The far end of a ball screw needs a support that lets it grow with heat, and a stop for a carriage that overruns. Datum: the base's end face, underside and centre plane.

- Screw axis 31 mm up, on centre; screw 16 mm in diameter.
- Bearing 10 × 26 × 8 mm, fixed on the screw, 2.5 to 10.5 mm inside the end face. It must float at least 1 mm each way and go in from outside.
- A buffer ring, 28 × 18 × 11 mm, faces the carriage. Its free face stands 26 mm inside the end face. An estimated strike is 3.3 kN outwards.
- Base channel 44 mm wide, floor 6 mm up, sides up to 18 mm; from 20.5 mm up the base is 122 mm wide inside. M5 screws come up through the floor at ±14.5 and 5 mm dowels at ±5, all 8 mm inside the end.
- Guide rails end 17 mm inside.
- An end cap closes the base flush. The screw's tail stands 0.5 mm out of the base, in a recess of the cap 16 mm in diameter and 2 mm deep.
- The cover rests 61 mm up, M4 screws at ±25, 11.5 mm inside.
- 500 a year, indoors.

The strike shapes this block more than the bearing does. A push of 3.3 kN, 25 mm above the floor, would try to tip it over its two floor screws. I make its outer face flush with the base's end, so that the end cap backs it.

It is 16 mm long, which leaves 1 mm to the rails. The inner face has a 1 mm recess for bonding the buffer. Behind it a 3 mm lip with an 18 mm bore lets the screw through. The 26 mm bearing bore, H7, runs from the lip to the outer face: the bearing has 1.5 mm before the lip and 2.5 mm on the other side. Outwards the screw's tail meets the end cap first, after 1.5 mm, so the float is 1.5 mm each way.

The foot is 43 mm wide in the 44 mm channel, as a dowel hole and a slot do the locating. Above the axis the block widens to 64 mm to put metal round the cover's threads. It is milled and bored from 6061 plate and anodised black.

The model, in CadQuery:

```python
"""X end block."""

import cadquery as cq

AXIS_H = 31  # screw above the base's underside
FLOOR_H, CHANNEL_HALF = 6, 22  # the channel that the nut runs in
EDGE = 0.5
FIT = 0.1  # play of the pilots that only guide a piece to its place
FLOAT_OD = 26
FOOT_SCREW_Y = 14.5
END_BLOCK_W = 2 * CHANNEL_HALF - 1
BUFFER_D = 28
BUFFER_BORE = 18
BUFFER_SINK = 1
BUFFER_SEAT_D = BUFFER_D + 2 * FIT
END_LIP = 4
END_DOWEL_Y = 5
END_BLOCK_L = 16
DOWEL_D = 5
DOWEL_L = 10
DOWEL_SLOT_PLAY, DOWEL_FLOAT = 0.02, 0.3  # a dowel's slot: its play across, and its room each way along
COVER_T = 4


class X:
    """The level module: two 15 mm rails with the screw between them."""

    height = 65
    cover_screw_x, cover_screw_y = 11.5, 25  # the motor's flange lies outside the cover


PITCH = {4: 0.7, 5: 0.8}
THREAD_L = {4: 7.5, 5: 8.2}
RUNOUT = 2
UP = 1
DOWN = -1
BOTH = (-1, 1)


def rod(d, x0, x1):
    return cq.Workplane("YZ", origin=(x0, 0, AXIS_H)).circle(d / 2).extrude(x1 - x0)


def tapped(d, x, half, z, out):
    """A pair of blind threads with their core holes, open towards out."""
    spots = [(x, side * half) for side in BOTH]
    plane = cq.Workplane("XY", origin=(0, 0, z))
    thread = plane.pushPoints(spots).circle(d / 2).extrude(-out * THREAD_L[d])
    core_l = THREAD_L[d] + RUNOUT * PITCH[d]
    core = cq.Workplane("XY", origin=(0, 0, z)).pushPoints(spots).circle((d - PITCH[d]) / 2).extrude(-out * core_l)
    return thread.union(core)


m = X
foot, head, top = END_BLOCK_W / 2, m.cover_screw_y + 7, m.height - COVER_T
left = [(-head, top), (-head, top - 14), (-foot, AXIS_H), (-foot, FLOOR_H)]
right = [(-y, z) for y, z in reversed(left)]

part = cq.Workplane("YZ").polyline(right + left).close().extrude(-END_BLOCK_L)
for height, radius in ((AXIS_H, 8), (top - 14, 2), (top, 1), (FLOOR_H, 1)):
    part = part.edges("|X").filter(lambda e: abs(e.Center().z - height) < 0.01).fillet(radius)

part = (
    part.cut(rod(BUFFER_BORE, -END_BLOCK_L, 0))
    .cut(rod(BUFFER_SEAT_D, -END_BLOCK_L, BUFFER_SINK - END_BLOCK_L))
    .cut(rod(FLOAT_OD, END_LIP - END_BLOCK_L, 0))  # H7: the 6000 bearing floats in it
)
part = part.faces(">X").edges("%CIRCLE").edges(cq.selectors.RadiusNthSelector(-1)).chamfer(EDGE)

part = part.cut(tapped(5, -END_BLOCK_L / 2, FOOT_SCREW_Y, FLOOR_H, DOWN))
part = part.cut(tapped(4, -m.cover_screw_x, m.cover_screw_y, top, UP))

# For a pair of dowels: the reamed hole places the piece, and the slot, which points at the hole, keeps it from turning.
dowel = (
    cq.Workplane("XY", origin=(-END_BLOCK_L / 2, -END_DOWEL_Y, FLOOR_H))
    .circle(DOWEL_D / 2)
    .extrude(DOWEL_L / 2 + 1)
)
slot_w = DOWEL_D + DOWEL_SLOT_PLAY
second_dowel = (
    cq.Workplane("XY", origin=(-END_BLOCK_L / 2, END_DOWEL_Y, FLOOR_H))
    .slot2D(2 * DOWEL_FLOAT + slot_w, slot_w, 90)
    .extrude(DOWEL_L / 2 + 1)
)

result = part.cut(dowel).cut(second_dowel)
```
